- First bone of a prosthetic little finger, between palm and second segment.
- Datum: knuckle axis; X to the fingertip, Z out of the back. The middle joint's axis is parallel, at X 23.
- Palm: fork gap 7.2 mm, cut to 8.7 mm radius, 6 mm pin, cheeks of 6.5 mm radius with a hollow of 8 mm radius behind their tops, underside cut back to 45°. Its stop ledge lies behind the axis, rising 15° rearward, from 5.4 mm radius outward. Swing 0 to 90°.
- Second segment: fork gap 7.2 mm, 8.2 mm deep, ears of 5.5 mm radius, 6 mm pin, underside cut back to 35°. Its seat for a back stop is tangent to the top of the ears and rises 16° toward the fingertip. Swing from 6° past straight to 110°.
- A 0.7 mm cord closes the finger, pulling up to 110 N. The palm's guide lip is centred at X -9.9, Z -9.9. A 1.5 mm elastic over the back opens it.
- 25 N backwards on the fingertip, 77 mm from the knuckle.
- The next finger's side is 13 mm from the centreline.
- Sweat, rinsing, drops. 100 a year, in many sizes.

Many sizes and curved cord ways point to nylon 12 printed from powder. It is printed on its side, so the pin bores come out round and the layers run along the finger.

Both ends are tongues 6.6 mm wide, 0.3 mm free on each side, with 6.4 mm bores that turn on the 6 mm pins. At the knuckle the tongue's rim rises into a heel that reaches 8.3 mm from the axis and lands on the palm's ledge. Bent back, it takes 25 x 77 / 6.8, about 280 N. The elastic's groove leaves 4.4 mm of its width, so the pressure is 22 MPa.

At the other end a beak over the tongue stops the joint 6° past straight. The underside is cut back to 35°, which with the neighbour's 35° leaves the 110° of fold.

The cord runs in a short channel 2.1 mm high, over a lip of 3 mm radius at each end so that it isn't bent sharply. The elastic has its own 2 mm bore above. Both are open at the ends and can be cleared of powder with a wire.

The part in build123d (millimetres):

```python
"""Little first segment."""

import functools
import math
from collections import namedtuple
from build123d import *

SIDE_PLAY = 0.3  # each side of a tongue
RIM_PLAY = 0.4  # round an ear
RUN_PLAY = 0.4  # a bore that turns on its pin
LEAD_IN = 0.3
TENDON_BORE = 2.1
LIP = 3  # radius of the lips that a tendon slides over
ELASTIC_BORE = 2
GROOVE = 2.2
Hinge = namedtuple("Hinge", "over flex ear rim hub tongue reach pin head blind inlet outlet elastic waist", defaults=[0])
JOINT_PIN = (6, 7.7, 6.8)
KNUCKLE = Hinge(0, 90, 6.5, 7.3, 5, 6.6, 8.7, *JOINT_PIN, (-9.9, -9.9), (9.9, -9.9), 6)
MIDDLE = Hinge(6, 110, 5.5, 6.6, 4.7, 6.6, 8.2, *JOINT_PIN, (-9, -6.3), (9, -6.3), 5.6)
END = Hinge(0, 65, 4.5, 5.1, 3.6, 5.2, 6.4, 5, 6.7, 5.4, (-8, -4.9), (6.2, -4.3), 4.8, 1.1)
BEAK_SLOPE, SEAM = 16, 0.9  # the open seam round a middle joint's ears
LEDGE_ANGLE, HEEL = 15, 1  # the knuckle's stop, and how far the tongue's rim rises toward it
HORN = 2.5
NOTCH = 5
NOTCH_FLOOR = 4.5
Finger = namedtuple("Finger", "at splay first second pose aside skew", defaults=[0, 0])
FINGERS = {
    "index": Finger((83, 47, 9), 0, 29, 37, (11, 61, 24)),
    "middle": Finger((83, 25, 9), 0, 31, 37, (44, -6, 12)),
    "ring": Finger((83, 1, 4), -1, 26, 32, (84, 82, 42), 2.5, -10),
    "little": Finger((73, -22, -6), -3, 23, 32, (82, 103, 32)),
}
PALM_SKIN = [
    (-18, -34, 34.5, -20, 0, 27, 3.4, 5.5, 4, 0, 0, 0),
    (0, -35, 36, -20, 0, 28.5, 3.3, 5.4, 4, 0, 0, 0),
    (19, -35.5, 42, -16, 1, 29.5, 2.9, 4.4, 4, 0.1, 0, 0),
    (38, -36, 46, -12, 2, 29, 2.7, 3.3, 4, 0.25, 0, 0.1),
    (55, -35, 53, -6, 5, 26.5, 2.8, 3.4, 4, 0.45, 0, 0.4),
    (68, -33.5, 56.5, -2, 8, 23.5, 3.3, 3.7, 5, 0.7, 0.06, 0.8),
    (78, -32, 57, 1, 10, 19.8, 4.6, 4.6, 5, 0.95, 0.25, 1),
    (85, -31.5, 56.5, 2, 10, 17.5, 6, 6, 6, 1, 0.5, 1),
    (96, -31.5, 56.5, 4, 10, 15, 6, 6, 6, 1, 0.6, 0.9),
    (112, -31.5, 56.5, 5, 10, 14, 6, 6, 6, 1, 0.6, 0),
]
KNUCKLE_ROW = (85, 10)
ARCH_STEP = 5.5
WEB_DIP = 4.5


def polar(radius, angle):
    return radius * math.cos(math.radians(angle)), radius * math.sin(math.radians(angle))


def rod(a, b, diameter):
    a, b = Vector(a), Vector(b)
    return Solid.make_cylinder(diameter / 2, (b - a).length, Plane(a, z_dir=b - a))


def across(y0, y1, diameter):
    return rod((0, y0, 0), (0, y1, 0), diameter)


def eye(y0, y1, diameter):
    """A bore across the hand with a lead-in at each end."""
    r, way = diameter / 2, math.copysign(1, y1 - y0)
    with BuildPart() as hole:
        with BuildSketch():
            Polygon((0, y0 - way), (r + LEAD_IN, y0 - way), (r + LEAD_IN, y0), (r, y0 + way * LEAD_IN), (r, y1 - way * LEAD_IN), (r + LEAD_IN, y1), (r + LEAD_IN, y1 + way), (0, y1 + way), align=None)
        revolve(axis=Axis.Y)
    return hole.part


def backward(tool):
    return tool.mirror(Plane.YZ)


def knuckle_line(y):
    """How far the row of knuckles lies ahead of and above its section at y, and how near y is to a web."""
    row = sorted((f.at for f in FINGERS.values()), key=lambda at: at[1])
    ahead, above, web = row[0][0] - KNUCKLE_ROW[0], row[0][2] - KNUCKLE_ROW[1], 0
    for (x0, y0, z0), (x1, y1, z1) in zip(row, row[1:]):
        off = y - (y0 + y1) / 2
        step = (1 + math.tanh(off / ARCH_STEP)) / 2
        ahead, above, web = ahead + (x1 - x0) * step, above + (z1 - z0) * step, web + math.exp(-(off / WEB_DIP) ** 2)
    return ahead, above, web


def rim_point(row, angle):
    x, y0, y1, bottom, widest, top, near, far, below, arch, dip, stagger = (*row, 0, 0, 0)[:12]
    c, s = polar(1, angle)
    power, high = (below, widest - bottom) if s < 0 else (far if c > 0 else near, top - widest)
    r = (abs(c) ** power + abs(s) ** power) ** (-1 / power)
    between = lambda a, b: (a + b + (b - a) * r * c) / 2
    ahead, above, web = knuckle_line(between(*PALM_SKIN[-1][1:3]))
    return Vector(x + stagger * ahead, between(y0, y1), widest + high * r * s * (1 - dip * web) + arch * above)


def even(rows, count):
    """Sections at even steps, on curves that pass through the given ones and never overshoot them."""
    rates = [[(v - u) / (b[0] - a[0]) for u, v in zip(a, b)] for a, b in zip(rows, rows[1:])]
    slopes = [rates[0], *([2 * p * q / (p + q) if p * q > 0 else 0 for p, q in zip(a, b)] for a, b in zip(rates, rates[1:])), rates[-1]]
    for i in range(count):
        x = rows[0][0] + (rows[-1][0] - rows[0][0]) * i / (count - 1)
        k = sum(row[0] < x for row in rows[1:-1])
        step = rows[k + 1][0] - rows[k][0]
        t = (x - rows[k][0]) / step
        yield [a + (b - a) * t * t * (3 - 2 * t) + step * t * (1 - t) * (p * (1 - t) - q * t) for a, b, p, q in zip(rows[k], rows[k + 1], slopes[k], slopes[k + 1])]


def lofted(rows, count=36, sections=20):
    """A smooth body through shell sections."""
    rims = [[rim_point(row, 360 * k / count - 90) for k in range(count)] for row in even(rows, sections)]
    return Solid.make_loft([Wire([Edge.make_spline(rim, periodic=True, parameters=list(range(count + 1)))]) for rim in rims])


def bone(rows):
    """A digit's body through sections: x, half width, height above and below the axis."""
    return lofted([(x, -half, half, -below, 0, above, 2.3, 2.3, 2.3) for x, half, above, below in rows], 16, 5)


def mitre(h):
    return 90 - h.flex / 2


def lip(centre, along=0):
    """The centre of one of a tendon's lips, at a joint that lies so far along the segment."""
    return Vector(along + centre[0], centre[1])


def lip_tops(rear, front, height):
    """The ends of a straight that lies so high over two lips."""
    rise = (front - rear).normalized().rotate(Axis.Z, 90) * (LIP + height)
    return rear + rise, front + rise


def channel_place(front, skew):
    """A channel's side view, turned about its front lip."""
    return Pos(front.X + LIP, 0, 0) * Rot(0, 0, skew) * Pos(-front.X - LIP, 0, 0) * Rot(90, 0, 0)


def tendon_channel(rear, front, bell=False, skew=0):
    """A tendon's way through a segment, whose floor runs out over a round lip at each end. bell: ahead of a knuckle the roof rounds off as well"""
    middle, (a, b) = (rear + front) / 2, lip_tops(rear, front, TENDON_BORE)
    with BuildPart() as cut:
        with BuildSketch(Plane(channel_place(front, skew))):
            if bell:
                level = rear.Y + 2 * TENDON_BORE
                corner = a + (b - a) * (level - a.Y) / (b.Y - a.Y)
                Polygon((rear.X - 2 * LIP, level), (rear.X - 2 * LIP, rear.Y), rear, front, b, corner, align=None)
                fillet(vertices().sort_by_distance(corner)[0], LIP)
                with Locations(front):
                    Circle(LIP + TENDON_BORE)
            else:
                SlotCenterPoint(middle, front, 2 * (LIP + TENDON_BORE))
            SlotCenterPoint(middle, front, 2 * LIP, mode=Mode.SUBTRACT)
            Polygon(rear, rear + Vector(-2 * LIP, -2 * LIP), (front.X + 2 * LIP, rear.Y - 2 * LIP), front + Vector(2 * LIP, 0), front, align=None, mode=Mode.SUBTRACT)
        extrude(amount=GROOVE / 2, both=True)
    return cut.part


def seam(h, along, turn=0):
    (x, z), (dx, dz) = polar(h.ear, 90 + BEAK_SLOPE + turn), polar(along, BEAK_SLOPE + turn)
    return x + dx, z + dz


@functools.cache
def beak_cut(h):
    """A grooved tongue under a beak that stops the joint when it is straight, or h.over degrees past that."""
    with BuildPart() as cut:
        with BuildSketch(Plane.XZ):
            Polygon(polar(26, mitre(h) - 180), (22, -26), seam(h, 24, h.over), seam(h, 0, h.over), (0, 0), align=None)
            Circle(h.ear + (RIM_PLAY if h is END else SEAM))
        extrude(amount=12, both=True)
        with BuildSketch(Plane.XY.offset(h.elastic - 0.4)):
            Rectangle(2 * h.reach + 2, h.tongue)
        extrude(amount=10, mode=Mode.SUBTRACT)
        with BuildSketch():
            Rectangle(22, 24, align=(Align.MIN, Align.CENTER))
            with Locations((-h.reach, 0)):
                Ellipse(2 * h.reach - RIM_PLAY - h.over / 8, h.reach + 0.3, mode=Mode.SUBTRACT)
        extrude(amount=12)
        add(across(-h.tongue / 2, h.tongue / 2, 2 * h.rim), mode=Mode.SUBTRACT)
        with BuildSketch(Plane.XZ):
            roof, shift = h.elastic + 1.1, (h.elastic - 0.7 - h.hub) / 2
            guide = h.hub + 0.3 if h.waist else -h.inlet[0] - LIP  # the tendon's way opens between the tongue's rims
            Polygon((-1, roof), (-1, 0), (-guide, -1), (-guide, -2 * h.rim), (h.reach + 1, -2 * h.rim), (h.reach + 1, roof), align=None)
            with Locations((shift, shift)):
                Circle(h.hub + shift, mode=Mode.SUBTRACT)
            if h.waist:
                with Locations((-guide, 0)):
                    Rectangle(guide + h.reach, 2 * h.rim, align=(Align.MIN, Align.MAX))
        extrude(amount=GROOVE / 2, both=True)
        add(eye(-h.tongue / 2, h.tongue / 2, h.pin + RUN_PLAY))
    return cut.part


@functools.cache
def horn_cut(h):
    """A knuckle's tongue with its heel, between two horns and a notch."""
    with BuildPart() as cut:
        with BuildSketch(Plane.XZ):
            Polygon(polar(26, mitre(h) - 180), (22, -26), (22, 14), (HORN - 1, 14), (HORN, h.ear + 0.9), (0, h.ear + 0.3), (0, 0), align=None)
            Circle(h.ear + RIM_PLAY)
        extrude(amount=12, both=True)
        with BuildSketch(Plane.XY.offset(NOTCH_FLOOR)):
            SlotOverall(2 * NOTCH, h.tongue + 2 * SIDE_PLAY)
            Rectangle(NOTCH, h.tongue + 2 * SIDE_PLAY, align=(Align.MIN, Align.CENTER))
        extrude(amount=10)
        with BuildSketch(Plane.XZ):
            with Locations((0, 0), polar(HEEL, LEDGE_ANGLE)):
                Circle(h.rim)
            Polygon((0, 0), polar(26, mitre(h) - 180), (22, -26), polar(22, LEDGE_ANGLE), align=None, mode=Mode.SUBTRACT)
            Circle(h.hub)
            Polygon((0, 0), (0, NOTCH_FLOOR), (-9, NOTCH_FLOOR), (-9, -3), polar(9, mitre(h) - 180), align=None)
        extrude(amount=h.tongue / 2, both=True, mode=Mode.SUBTRACT)
        with BuildSketch(Plane.XZ):
            Polygon((0, 0), (h.reach, 0), (h.reach, 10), (0.5 - NOTCH, 10), (0.5 - NOTCH, NOTCH_FLOOR), align=None)
            Circle(h.elastic - 0.8, mode=Mode.SUBTRACT)
        extrude(amount=GROOVE / 2, both=True)
        add(eye(-h.tongue / 2, h.tongue / 2, h.pin + RUN_PLAY))
    return cut.part


length = FINGERS["little"].first
root = KNUCKLE
end = MIDDLE
skew = 0
below = (8.4, 8.8, 9.5, 9.4)

with BuildPart() as segment:
    add(bone([(-9, 9.4, 9.4, below[0]), (0, 9.7, 9.8, below[1]), (length / 3, 10, 9.9, below[2]), (2 * length / 3, 9.9, 9.6, below[3]), (length, 9.2, 9.2, 8.6), (length + 9, 8, 8.7, 7.6)]))
    add(backward(horn_cut(root)), mode=Mode.SUBTRACT)
    add(Pos(length, 0, 0) * beak_cut(end), mode=Mode.SUBTRACT)
    add(tendon_channel(lip(root.outlet), lip(end.inlet, length), True, skew), mode=Mode.SUBTRACT)
    add(rod((3, 0, root.elastic), (length - 0.5, 0, end.elastic), ELASTIC_BORE), mode=Mode.SUBTRACT)

result = segment.part
```
